- Job: the base on which a test rig's bed stands on the floor and is anchored. Datum: centre of the bed, x along it.
- Above it stands a welded box, 1,680 × 1,180 mm outside, with 9.5 mm walls. Cross ribs at x = -400, 0 and 400 must be welded to the deck above from underneath, once the box is closed.
- Floor anchors, M16: (-870, ±450) and (±450, 620).
- Neighbours on the floor: a tray from x = 905, a bench from y = 680.
- Load: about 1,800 kg from above, and 9.3 kN sideways when the rig's arm digs.
- Indoors, with oil about.
- Five a year.

The sole has to spread the box's walls on the floor, take four anchors and leave a way in for the welder. A flat plate does all three. I laser-cut it from 12.7 mm S235, with no tooling.

Outside it is 1,800 × 1,300 mm, which puts 30 mm of plate beyond each anchor's centre and keeps clear of tray and bench. A window of 1,560 × 1,060 mm opens the middle, so the inner ribs can be reached from below. The 120 mm rim that remains has 60 mm outside the box for the anchors and about 50 mm inside for the second weld. The window also brings the plate from 233 kg to 68 kg.

The anchor holes are 18 mm. Leaving out friction, the sideways load averages 9.3 / 4 = 2.3 kN an anchor. Corners are rounded, 10 mm outside and 40 mm in the window.

CAD program (CadQuery, mm):

```python
"""Bed sole."""

import cadquery as cq

T13 = 12.7
BED = (1800, 1300)
PLINTH_IN = 60
ANCHOR, BED_ANCHORS = 18, [(-870, -450), (-870, 450), (-450, 620), (450, 620)]

window = (
    cq.Workplane("XY")
    .rect(BED[0] - 4 * PLINTH_IN, BED[1] - 4 * PLINTH_IN)
    .extrude(T13)
    .edges("|Z")
    .fillet(40)
)

result = (
    cq.Workplane("XY")
    .rect(*BED)
    .extrude(T13)
    .edges("|Z")
    .fillet(10)
    .cut(window)
    .faces(">Z")
    .workplane(origin=(0, 0, T13))
    .pushPoints(BED_ANCHORS)
    .hole(ANCHOR)
)
```
